Close the bottom of a welded steel electronics rack against dust and dropped screws. The frame and its feet carry the load; this part carries only itself and a hand's weight.

Datum is the rack's centre, x across and y deep:
- Front and rear beams: inner faces at y = ±245.
- Side rails: flanges 2 mm thick point inward to x = ±270, and their upper sides form the seat.
- Four M10 levelling feet at (±220, ±210) and four M10 floor anchors at (±198, ±188) pass through, with 2 mm of play all round.
- Steel plates of 70 x 70 mm, which take the feet, are later welded on top round these points.
- The rack is powder coated after welding.

We build 40 racks a year.

Since the frame bears the weight, a flat sheet is enough. I use DC01 steel, 1.5 mm thick, because it welds to the frame and is coated along with it.

The sheet is 556 x 490 mm. Across, it reaches to x = ±278 and so lies 8 mm on each side rail's flange, enough for a lap weld. In depth it fills the room between the beams, which closes the gap without a fold.

Eight holes of 14 mm let the M10 feet and anchors pass with 2 mm to spare all round. A foot and its anchor are 31 mm apart, so 17 mm of sheet stays between their holes. The foot plates cover both.

Outline and holes are laser cut in one go. There is nothing to bend and no tool to pay for.

CAD program (CadQuery, mm):

```python
"""Rack floor."""

import cadquery as cq


def corners(u, v):
    return [(x, y) for x in (-u, u) for y in (-v, v)]


LIGHT_SHEET = 1.5
FOOT_PLATE = 70
FOOT_ANCHOR = (22, 22)
RACK_W = 600
RACK_D = 570
BEZEL_W, BEZEL_D = 45, 40
RACK_OPEN_X = RACK_W / 2 - BEZEL_W
RACK_OPEN_Y = RACK_D / 2 - BEZEL_D
RACK_FEET = corners(RACK_OPEN_X - FOOT_PLATE / 2, RACK_OPEN_Y - FOOT_PLATE / 2)
RACK_ANCHORS = corners(RACK_OPEN_X - FOOT_PLATE / 2 - FOOT_ANCHOR[0], RACK_OPEN_Y - FOOT_PLATE / 2 - FOOT_ANCHOR[1])


floor = (
    cq.Workplane("XY")
    .box(RACK_W - 2 * 22, 2 * RACK_OPEN_Y, LIGHT_SHEET, centered=(True, True, False))
    .faces(">Z")
    .workplane(origin=(0, 0, 0))
    .pushPoints(RACK_FEET + RACK_ANCHORS)
    .hole(14)
)

result = floor
```
